The lid shuts the connection box behind a robot's foot, and also roofs the mechanical stop between box and column. Distances are from the robot's turning axis. A drum of 243 mm radius turns there, past the lid's level. The box's front wall has its inner face 419 mm back. From 90 mm either side of the middle its side walls spread forward at 35°. All these walls end level with the lid's top. M5 screws enter them 15 mm lower: one in front, 17 mm off the middle, and two in each side, 30 and 110 mm from the front corner. Foam under the lid seals on the box's back wall, about 314 mm back, and against the other walls wherever the lid leaves a gap. An earth wire needs an M6 stud underneath, 345 mm back. Two M8 screws stand up through the lid, 294 mm back and 148 mm either side of the middle. Dust lies thick. 400 a year.

I make the lid from 3 mm mild steel, laser-cut, folded and powder coated. No press tool is needed at 400 a year, and 3 mm holds pressed-in nuts well.

It sits inside the walls, with its top flush. Three flanges with 17 mm legs fold down against the front and the two sides, with a pressed-in M5 nut for each screw. These five screws go in from outside, and none of them pierces the top, where dust lies. Each flange stands 0.5 mm off its wall, and the screws draw the walls against it. With no gap, the powder coat and a few tenths of folding error would jam the lid or put its nuts out of line.

The flat runs on past the back wall and over the stop, to 337 mm across at its widest. Towards the drum its edge is hollowed, blended with a 200 mm radius, and keeps at least 8 mm from the turning surface.

The earth stud is pressed into a 6 mm hole, flush on top, so the bond is made on the inside. Two 8.5 mm holes for M8 screws lie near the wide corners. The flanges stop short of the corners, so each folds freely. Beside them the lid's edge stands about 6.5 mm off the walls, and the foam fills that gap.

CAD program (FreeCAD, mm):

```python
"""Box lid."""

import math
import FreeCAD as App
import Part
from FreeCAD import Vector


def polar(radius, angle, centre=(0, 0)):
    return centre[0] + radius * math.cos(math.radians(angle)), centre[1] + radius * math.sin(math.radians(angle))


def both_sides(*half):
    return (*half, *((p[0], -p[1], *p[2:]) for p in half[::-1]))


BOX_FACE = -422
BOX_HALF = 88
BOX_FLARE = 55
SHEET = 3
CLINCH = {4: (5.4, 7.9), 5: (6.4, 8.7)}
LID_SCREWS = (30, 110)
LID_FRONT_SCREW = -17
LID_LAP = (15, 121)
LID_GAP = 0.5  # between each flange and its wall, for powder coat and folding error; the screws close it


def by_side(along, inward=0):
    """The place that lies so far along the box's side from its bend, and so far in from its inner face."""
    return polar(along, 90 - BOX_FLARE, polar(inward - SHEET, -BOX_FLARE, (BOX_FACE + 2 * SHEET, BOX_HALF)))


LID_STUDS = both_sides((-294, 148))
LID_EARTH = (-345, 5)  # a flush stud under the lid
LID_FRONT, LID_SIDE = BOX_FACE + 3 * SHEET + LID_GAP, by_side(sum(LID_LAP) / 2, 2 * SHEET + LID_GAP)
LID_RIM = (*both_sides((-222, 135, 8),
                       by_side(145, 2 * SHEET + LID_GAP),
                       by_side(2, 2 * SHEET + LID_GAP),
                       (LID_FRONT, 80)),
           (-262, 0, 200))


def outline(points):
    """A face through corners (x, y), each with an optional radius."""
    corners = []
    for before, here, after in zip([points[-1], *points], points, [*points[1:], points[0]]):
        p, size = Vector(here[0], here[1], 0), here[2] if len(here) > 2 else 0
        if not size:
            corners.append((p, None, p))
            continue
        u = (Vector(before[0], before[1], 0) - p).normalize()
        v = (Vector(after[0], after[1], 0) - p).normalize()
        half = u.getAngle(v) / 2
        reach = size / math.tan(half)
        crown = p + (u + v).normalize() * (size / math.sin(half) - size)
        corners.append((p + u * reach, crown, p + v * reach))
    edges = []
    for (a, crown, b), following in zip(corners, corners[1:] + corners[:1]):
        if crown is not None:
            edges.append(Part.Arc(a, crown, b).toShape())
        edges.append(Part.LineSegment(b, following[0]).toShape())
    return Part.Face(Part.Wire(edges))


def flange(at, heading, wide, length, holes):
    """A leg of the sheet, bent down from the edge whose middle is at. holes: (across, out, d)."""
    bend = SHEET  # inner radius
    profile = Part.Face(Part.makePolygon([
        Vector(-wide / 2, 0, 0),
        Vector(wide / 2, 0, 0),
        Vector(wide / 2, 0, SHEET),
        Vector(-wide / 2, 0, SHEET),
        Vector(-wide / 2, 0, 0),
    ]))
    curve = profile.revolve(Vector(0, 0, -bend), Vector(-1, 0, 0), 90)
    leg = Part.makeBox(wide, SHEET, length, Vector(-wide / 2, bend, -bend - length))
    for across, out, d in holes:
        leg = leg.cut(Part.makeCylinder(d / 2, SHEET + 2, Vector(across, bend - 1, -bend - out), Vector(0, 1, 0)))
    shape = curve.fuse(leg)
    place = App.Placement(Vector(at[0], at[1], 0), App.Rotation(Vector(0, 0, 1), heading - 90))
    return shape.transformed(place.toMatrix())


piece = outline(LID_RIM).extrude(Vector(0, 0, SHEET))
for x, y, d in [(*p, 8.5) for p in LID_STUDS] + [(*LID_EARTH, 6)]:
    piece = piece.cut(Part.makeCylinder(d / 2, SHEET + 2, Vector(x, y, -1)))

flanges = [
    flange((LID_SIDE[0], s * LID_SIDE[1]), s * (180 - BOX_FLARE), LID_LAP[1] - LID_LAP[0], 17,
           [(s * (along - sum(LID_LAP) / 2), 9, CLINCH[5][0]) for along in LID_SCREWS])
    for s in (1, -1)
]
flanges.append(flange((LID_FRONT, LID_FRONT_SCREW), 180, 80, 17, [(0, 9, CLINCH[5][0])]))

result = piece.multiFuse(flanges).removeSplitter()
Part.show(result)
```
